Carrier for the wet pad under a robot's tail. Heights are from the floor, places from the robot's centre.
- Lie against the chassis underside at 10. Stay within radius 170 and at least 60 behind.
- Carry a 4 mm pad at least 250 wide, which the floor squeezes by 0.5.
- Come off by hand downward. Two 6 x 3 mm magnets sit in the chassis 127 to each side, 87 behind; 4.2 mm holes are 30 to each side, 148 behind.
- Spread water evenly over the pad from a 3 mm nozzle, 76 left and 131 behind, ending 7.8 high.
- Let a drain through, 11 left and 142.5 behind.
- Clear a glide of 11 radius, 157 behind.
- Ride over 9 mm sills at 0.3 m/s, and bear the tail's weight.
- 100,000 a year.

Even wetting decides the inside. A channel 5 mm wide and 2.3 mm deep runs across the plate and feeds five holes, 52 mm apart. A 1 mm rubber cover, glued on the channel's walls, closes it and grips the nozzle.

Each hole is 1 mm wide and 1 mm long. In slow flow, and in units of the water's viscosity, a bare hole resists by 128 / 3.14 + 24 for its ends = 65, and the channel by 12 / (5 x 2.3³ x 0.71) = 0.278 a millimetre. With equal flows, the way to the farthest hole would lose (24 x 4 + 52 x (3 + 2 + 1)) x 0.278 = 113, or 1.7 times the hole's own loss. Bare holes would thus leave the farthest about a third of what the best-fed one gets.

So below each is a recess for a felt wick, which passes the water to the pad and sets the flow. Felt with a permeability of 0.0004 mm² or less adds at least 1 / (4 x 0.0004 x 0.5) = 1250, over ten times the channel's loss, and the five then agree within a tenth. Dense polyester felt lies well below that limit; a loose one will not do.

The plate is 280 mm wide and 6.5 mm high: a 3 mm floor, 2.5 mm walls and 1.6 mm ribs, which keep it flat under the tail's weight.

Its front edge starts 9.2 mm above the floor and slopes down to 3.5 mm over 10 mm, so a sill lifts the plate instead of catching it. Magnets hold it up, and two 3.8 mm pegs take the pad's drag. The drain passes through a collar of its own.

ABS moulds flat and hardly swells in water. The mould parts along the ramp.

The part in CadQuery (millimetres):

```python
"""Mop plate."""

import math
import cadquery as cq


def pair(*spots):
    """Each spot on the left, then on the right."""
    return [(side * x, y) for x, y in spots for side in SIDES]


SIDES = (1, -1)
WALL = 2.5
DRAFT = 1.0
LEAD = 0.3  # lead-in at the mouth of a bore
MAGNET_D, MAGNET_H = 6, 3
BASE_Z = 10
GLIDE = (0, 157)
GLIDE_R = 11
MOP_MAGNETS = pair((127, 87))
FILLER = (-15, 142.5)
DRAIN = (11, FILLER[1])
SPOUT_D = 6
NOZZLE = (76, 131)
MOP_W, MOP_Y, MOP_R, MOP_Z, MOP_PEGS, CHANNEL_Y, DRIP_PITCH = 280, 66, 165, 3.5, pair((30, 148)), 98, 52
MOP_RAMP, CHANNEL_W, CHANNEL_TOP, JET_D, WICK_D, WICK_H = 10, 5, 8.8, 1, 5, 2
DRIPS = [(k * DRIP_PITCH, CHANNEL_Y) for k in range(-2, 3)]


def level(z):
    return cq.Workplane("XY", origin=(0, 0, z))


def rib(spots, length, width, tip, root):
    """Ribs, measured at their tips."""
    spread = 2 * (tip - root) * math.tan(math.radians(DRAFT))
    return level(root).pushPoints(spots).rect(length + spread, width + spread).extrude(tip - root, taper=DRAFT)


def boss(spots, d, tip, root):
    """Round bosses, measured at their tips."""
    spread = 2 * (tip - root) * math.tan(math.radians(DRAFT))
    return level(root).pushPoints(spots).circle((d + spread) / 2).extrude(tip - root, taper=DRAFT)


def bores(spots, d, mouth, bottom):
    """Holes with a lead-in at the mouth."""
    tool = (
        cq.Workplane("XZ")
        .polyline([
            (0, mouth),
            (d / 2 + LEAD, mouth),
            (d / 2, mouth + math.copysign(LEAD, bottom - mouth)),
            (d / 2, bottom),
            (0, bottom),
        ])
        .close()
        .revolve(360, (0, 0, 0), (0, 1, 0))
        .val()
    )
    return cq.Workplane("XY").pushPoints(spots).eachpoint(lambda loc: tool.moved(loc))


def mop_plan(inset=0):
    radius, front = MOP_R - inset, MOP_Y + inset
    return (
        cq.Sketch()
        .circle(radius)
        .push([(0, front + radius / 2)])
        .rect(MOP_W - 2 * inset, radius, mode="i")
        .reset()
        .vertices()
        .fillet(6 - inset)
        .reset()
        .push([(0, GLIDE[1] + 10)])
        .slot(20, 2 * (GLIDE_R + 1 + inset), angle=90, mode="s")
        .reset()
    )


def channel(more=0):
    half, end = CHANNEL_W / 2 + more, DRIPS[-1][0]
    return [
        (-end - half, CHANNEL_Y - half),
        (end + half, CHANNEL_Y - half),
        (end + half, CHANNEL_Y + half),
        (NOZZLE[0] + half, CHANNEL_Y + half),
        (NOZZLE[0] + half, NOZZLE[1] + half),
        (NOZZLE[0] - half, NOZZLE[1] + half),
        (NOZZLE[0] - half, CHANNEL_Y + half),
        (-end - half, CHANNEL_Y + half),
    ]


def mop_ramp(up=0):
    """What lies under the plate's leading edge, which rides over a sill."""
    return (
        cq.Workplane("YZ")
        .polyline([
            (MOP_Y - MOP_RAMP, 2 * (BASE_Z - 0.8) - MOP_Z + up),
            (MOP_Y - MOP_RAMP, MOP_Z + up),
            (MOP_Y + MOP_RAMP, MOP_Z + up),
        ])
        .close()
        .extrude(MOP_W, both=True)
    )


floor, ribs = MOP_Z + 3, MOP_Y + MOP_RAMP + 6

# The hollow of the shell, rounded where its floor meets the walls
inside = (
    level(BASE_Z)
    .placeSketch(mop_plan(WALL))
    .extrude(floor - BASE_Z, taper=DRAFT)
    .faces("<Z")
    .edges()
    .fillet(1)
    .cut(mop_ramp(2.9))
)

p = (
    level(MOP_Z)
    .placeSketch(mop_plan())
    .extrude(BASE_Z - MOP_Z, taper=DRAFT)
    .cut(inside)
    .union(rib([(0, ribs)], 2 * MOP_MAGNETS[0][0] - 20, 1.6, BASE_Z - 0.3, floor))
    .union(rib([(k * DRIP_PITCH / 2, ribs) for k in range(-4, 5)], 1.6, 20, BASE_Z - 0.3, floor))
    .union(rib([(k * DRIP_PITCH / 2, CHANNEL_Y + 22) for k in range(-3, 3)], 1.6, 30, BASE_Z - 0.3, floor))
    .cut(mop_ramp())
)

# The pump fills the closed channel in bursts. Each jet with its wick takes ten times the channel's loss, so that all five pass the same.
branch_end = NOZZLE[1] + CHANNEL_W / 2
main = (
    level(CHANNEL_TOP)
    .center(0, CHANNEL_Y)
    .rect(2 * DRIPS[-1][0] + CHANNEL_W, CHANNEL_W)
    .extrude(floor - CHANNEL_TOP, taper=DRAFT)
)
branch = (
    level(CHANNEL_TOP)
    .center(NOZZLE[0], (CHANNEL_Y + branch_end) / 2)
    .rect(CHANNEL_W, branch_end - CHANNEL_Y)
    .extrude(floor - CHANNEL_TOP, taper=DRAFT)
)
p = (
    p.union(level(floor).polyline(channel(2)).close().extrude(CHANNEL_TOP - floor, taper=DRAFT))
    .cut(main.union(branch))
    .cut(bores(DRIPS, WICK_D - 0.6, MOP_Z, MOP_Z + WICK_H))
    .cut(level(MOP_Z + WICK_H).pushPoints(DRIPS).circle(JET_D / 2).extrude(floor - MOP_Z - WICK_H))
)

# Under the tank's drain
p = p.union(boss([DRAIN], SPOUT_D + 3, BASE_Z - 0.3, floor)).cut(
    level(BASE_Z).pushPoints([DRAIN]).circle(SPOUT_D / 2).extrude(MOP_Z - BASE_Z, taper=DRAFT)
)

p = (
    p.union(boss(MOP_MAGNETS, 9, BASE_Z, floor))
    .cut(bores(MOP_MAGNETS, MAGNET_D + 0.1, BASE_Z, BASE_Z - MAGNET_H))
    .union(boss(MOP_PEGS, 3.8, BASE_Z + 2, floor))
)

result = p
```
